In a dancing toy's gearbox, this part joins the last gear to a 3 mm hexagon brass shaft, and must let the gear slip at about 0.15 N m when a child holds the toy. Measured along the shaft from the gear's driven face, the gear fills 0 to 6.1 mm and has a 6.1 mm bore; a spring (8 mm outside, 0.8 mm wire, 21 N as fitted, 2.2 N/mm) fills 6.1 to 21.4 mm, a 6 × 8 × 0.5 mm shim washer follows, and a crank's hub begins at 22.7 mm. The gear's driven face can be shaped to suit. On the other side of that face there is 1.9 mm of room, out to a radius of 6 mm. It runs greased, and 100,000 are needed a year.

The hub has to drive the gear, guide the spring and hold the spring's force within itself. Moulded acetal slides well and can be staked hot.

An 11 mm flange, 1.3 mm thick, carries six dogs 0.7 mm high with 40° flanks, between radii of 3.4 and 5.3 mm. Climbing them squeezes the spring to about 22.5 N. Greased acetal on acetal has friction of about 0.15, so the dogs alone slip at 22.5 × 4.35 × tan(40° + 8.5°) = 111 N mm. The spring's end, rubbing at a radius of 3.6 mm, adds 0.15 × 22.5 × 3.6 = 12 N mm. At 150 N mm the gear's teeth, on a pitch circle of 14 mm, and its bore each bear about 23 N. Each so holds the climbing gear back by 3.4 N, which adds 6.8 × 4.35 × tan(48.5°) = 33 N mm. In all, slip comes at about 156 N mm. Friction has a large share in that, so it needs testing.

A 6 mm sleeve carries gear and spring. After the washer is on, the sleeve's end is staked to a rim 7 mm across and 0.8 mm high, so no press fit bears the spring. The sleeve ends at 22.7 mm, against the crank. Its hexagon bore is 2.94 mm across flats and grips nearly 8 mm of shaft at the flange's end; beyond that the bore is clear, which keeps the pressing force down.

CAD program (build123d, mm):

```python
"""Clutch hub."""

from functools import cache
from math import radians, tan
from build123d import *

DRAFT = 0.6
LEAD_IN = 0.3
HEX_BORE = 2.94
CRANK_X = (16.4, 19.4, 22.3, 25.8, 31.5)  # the crank, from the gearbox's middle: where its hub begins, then the ends of hub, web, journal and pin
DOGS, DOG_HIGH, DOG_TOP, DOG_SLOPE, DOG_RADII = 6, 0.7, 0.6, 40, (3.4, 5.3)
CRANK_GEAR_X = 6.3  # the gear's driven face, on the other side of that middle; it is z = 0 here
SLEEVE_D, SLEEVE_FLANGE, SLEEVE_GRIP, CLUTCH_WASHER = 6, (11, 1.3), 8, (6, 8, 0.5)
SLEEVE_LENGTH = CRANK_GEAR_X + CRANK_X[0]  # hub and crank are pressed up to each other
SLEEVE_RIM = (7, 0.8)  # diameter and height of the sleeve's end, staked hot over the washer: the hub alone bears the spring


def spot(axis, u, v, w):
    """The point at w along an axis; u and v are the other two coordinates, in the order x, y, z."""
    return Vector({"x": (w, u, v), "y": (u, w, v), "z": (u, v, w)}[axis])


def station(axis, w):
    """The sketch plane across an axis, at w."""
    return {"x": Plane.YZ.offset(w), "y": Plane.XZ.offset(-w), "z": Plane.XY.offset(w)}[axis]


def polygon(*corners):
    """A profile through corners (u, v) or (u, v, radius)."""
    face = Face(Wire.make_polygon([c[:2] for c in corners]))
    for corner in (c for c in corners if len(c) > 2):
        face = face.fillet_2d(corner[2], [face.vertices().sort_by_distance(corner[:2])[0]])
    return face


def grown(profile, by):
    return Face(profile.outer_wire().offset_2d(by, kind=Kind.INTERSECTION))


def slab(axis, profile, start, end, draft=0):
    """A profile extruded along an axis. With draft it narrows toward its end."""
    base = station(axis, start) * profile
    if not draft:
        return Solid.extrude(base, spot(axis, 0, 0, end - start))
    top = station(axis, end) * grown(profile, -abs(end - start) * tan(radians(draft)))
    return Solid.make_loft([base.outer_wire(), top.outer_wire()], ruled=True)


def rod(axis, u, v, start, end, d, draft=0):
    """A round pin or hole, d across at its start. With draft it narrows toward its end."""
    base, length = Plane(spot(axis, u, v, start), z_dir=spot(axis, 0, 0, end - start)), abs(end - start)
    return Solid.make_cone(d / 2, d / 2 - length * tan(radians(draft)), length, base) if draft else Solid.make_cylinder(d / 2, length, base)


def turned(*profile):
    """A body of revolution about z, through (radius, z) or (radius, z, fillet)."""
    return Solid.revolve(Plane.XZ * polygon(*profile), 360, Axis.Z)


def hexagon(across_flats):
    with BuildSketch() as sketch:
        RegularPolygon(across_flats / 2, 6, major_radius=False)
    return sketch.face()


def clutch_dogs(more=0):
    """The ridges on the clutch hub's flange; with more, the grooves that they lie in."""
    (inner, outer), high, run = DOG_RADII, DOG_HIGH + more, 1 / tan(radians(DOG_SLOPE))
    base = DOG_TOP / 2 + DOG_HIGH * run
    ridge = slab("x", polygon((-base, 0), (base, 0), (base - high * run, high), (high * run - base, high)), inner - 6 * more, outer + more)
    return [Rot(0, 0, 360 / DOGS * k) * ridge for k in range(DOGS)]


def hex_lead_in(mouth, way):
    return Solid.make_loft([(station("z", mouth + way * depth) * hexagon(HEX_BORE + 2 * (LEAD_IN - depth))).outer_wire() for depth in (0, 2 * LEAD_IN)],
                           ruled=True)


def plain_clutch_hub(long):
    """Its sleeve carries the crank gear and guides the spring; it grips the shaft at the flange's end only."""
    flange, thick = SLEEVE_FLANGE
    with BuildPart() as part:
        add([rod("z", 0, 0, 0, -thick, flange, DRAFT), rod("z", 0, 0, 0, long, SLEEVE_D, DRAFT), *clutch_dogs()])
        add([slab("z", hexagon(HEX_BORE), -thick, SLEEVE_GRIP), hex_lead_in(-thick, 1), rod("z", 0, 0, SLEEVE_GRIP - thick, long, 3.5, -DRAFT)],
            mode=Mode.SUBTRACT)
    return part.part


@cache
def make_clutch_hub():
    """As staked: the sleeve's end fills the washer and is rolled over it."""
    (rim, high), (bore, _, thick), inner = SLEEVE_RIM, CLUTCH_WASHER, SLEEVE_D / 2 - 0.5
    face = SLEEVE_LENGTH - high
    with BuildPart() as part:
        add(plain_clutch_hub(SLEEVE_LENGTH))
        add(turned((inner, face - thick), (bore / 2, face - thick), (bore / 2, face), (rim / 2, face), (rim / 2, SLEEVE_LENGTH, 0.6),
                   (inner, SLEEVE_LENGTH)))
    return part.part


result = make_clutch_hub()
```
